The fixed tube of a wheelchair's lifting column guides a piston and carries a height clamp. Lengths are from its lower end.

Both ends screw onto male M65x1 threads that reach 13 mm in below and 11 above; the shoulders are 376 apart. A piston band of 63.9 slides inside, and the piston's top reaches 295. A strip 10 × 6 × 280 with a round back of radius 32 starts at 18 and stops the piston turning with 150 N m. It is fixed from outside by seven M4 countersunk screws (44, then every 38) and eight 5 mm pins (25, then every 38). With the tube tight on its lower shoulder, the strip must lie opposite the mounting face of the gear block below, because it also sets which way the seat faces.

The clamp band, bore 70, may sit anywhere over the lower 300 mm. It is 44 wide, pulls 14.4 kN round the tube and must not slip under 5,000 N. Bending at the lower end reaches 417 N m. Air above the piston must breathe through a 6 × 1.5 filter disc. Indoor use, visible, 300 a year.

Clamp and piston fix the outside at 70 and leave a wall of 3. I start from drawn S355 tube, bore and thread both ends, turn and knurl the outside, and hone the bore to 64, which gives the band 0.1 of play.

The weakest ring is at the lower thread, 65 inside and 69.4 at the knurl's roots: 417,000 / 7,560 mm³ = 55 MPa. Under the clamp the wall is squeezed with 14,400 / (44 × 3) = 109 MPa, which closes the bore by about 0.03 if pressed evenly.

A diamond knurl over 314 mm gives the clamp its grip. Beyond it the tube is turned to 69.4 and stays plain.

Screw and pin holes lie in one row. The pin holes are reamed together with the strip, because separate rows would not match pins without play. The lower thread may start anywhere round the tube, so a row drilled without regard to it could leave the seat at any angle once the tube is tight. Before drilling, I therefore have each tube screwed onto its own lower collar, with the same torque as in the finished column and the collar screwed to a gear block, and the row marked opposite the block's mounting face; tube and collar then stay a pair. The collar fits the block in six positions, so its side toward the mounting face is marked too. The breather is at 345, above the piston's highest place, with its filter pressed into a stepped hole. The tube is plated against rust, except on its lower thread and end face: 0.008 of zinc on both would stop the tube about 6° short of its marked place.

CAD program (CadQuery, mm):

```python
"""Outer tube."""

from math import hypot
import cadquery as cq

EDGE = 0.3
CLEARANCE = {4: 4.5, 5: 5.5}
COUNTERSINK = {4: 9}
TUBE_D, TUBE_L, TUBE_AT = 70, 376, 5
KNURL_L = 314
PLAIN_D = 69.4
TUBE_BORE = 64  # honed, H8
TUBE_THREAD_D = 65
TUBE_THREAD_L = 14
VENT_D, VENT_Z = 4, 345
FILTER_SEAT_D, FILTER_SEAT_R = 5.92, 33
FOOT_BUFFER_T = 8
FOOT_BUFFER_AT = 14
CARRIER_AT = FOOT_BUFFER_AT + FOOT_BUFFER_T
PIN_D = 5
STRIP_AT = CARRIER_AT + 1
STRIP_HOLES = [7 + 19 * n for n in range(15)]
STRIP_PINS, STRIP_SCREWS = STRIP_HOLES[::2], STRIP_HOLES[1::2]
STRIP_SCREW_R = 34.7


def chamfered(corners):
    """A turned contour as (diameter, z) points, from corners (diameter, z) or (diameter, z, chamfer)."""
    points = []
    for n, (d, z, *size) in enumerate(corners):
        if not size:
            points.append((d, z))
            continue
        for other_d, other_z, *_ in (corners[n - 1], corners[(n + 1) % len(corners)]):
            share = size[0] / hypot((other_d - d) / 2, other_z - z)
            points.append((d + (other_d - d) * share, z + (other_z - z) * share))
    return points


def half_section(corners):
    """The sketch that is revolved about z."""
    return cq.Workplane("XZ").polyline([(d / 2, z) for d, z in chamfered(corners)]).close()


TUBE_OUTSIDE = [(PLAIN_D, TUBE_L, EDGE), (PLAIN_D, KNURL_L), (TUBE_D, KNURL_L), (TUBE_D, 0, 0.8)]
TUBE_INSIDE = [(TUBE_THREAD_D, 0, EDGE), (TUBE_THREAD_D, TUBE_THREAD_L), (TUBE_BORE, TUBE_THREAD_L),
               (TUBE_BORE, TUBE_L - TUBE_THREAD_L), (TUBE_THREAD_D, TUBE_L - TUBE_THREAD_L), (TUBE_THREAD_D, TUBE_L, EDGE)]
TUBE_PINS, TUBE_SCREWS = ([STRIP_AT - TUBE_AT + z for z in holes] for holes in (STRIP_PINS, STRIP_SCREWS))
TUBE_COUNTERSINK = COUNTERSINK[4] + TUBE_D - 2 * STRIP_SCREW_R

# The first KNURL_L carry a diamond knurl; after drilling, all but the lower thread and end face is zinc plated
tube = half_section(TUBE_OUTSIDE + TUBE_INSIDE).revolve(360, (0, 0), (0, 1))

# Screws and pins of the key strip, and a breather, in one row on the -Y side; before drilling, the row is marked
# opposite the gear block's mounting face, with the tube tight on its own collar; the collar is marked on its side
# toward that face, and the two stay a pair
tube = (
    tube.copyWorkplane(cq.Workplane("XZ", origin=(0, -TUBE_D / 2, 0)))
    .pushPoints([(0, z) for z in TUBE_SCREWS])
    .cskHole(CLEARANCE[4], TUBE_COUNTERSINK, 90, depth=TUBE_D - TUBE_BORE)
    .pushPoints([(0, z) for z in TUBE_PINS])
    .hole(PIN_D, TUBE_D - TUBE_BORE)
    .pushPoints([(0, VENT_Z)])
    .cboreHole(VENT_D, FILTER_SEAT_D, TUBE_D / 2 - FILTER_SEAT_R, depth=TUBE_D - TUBE_BORE)
)

result = tube
```
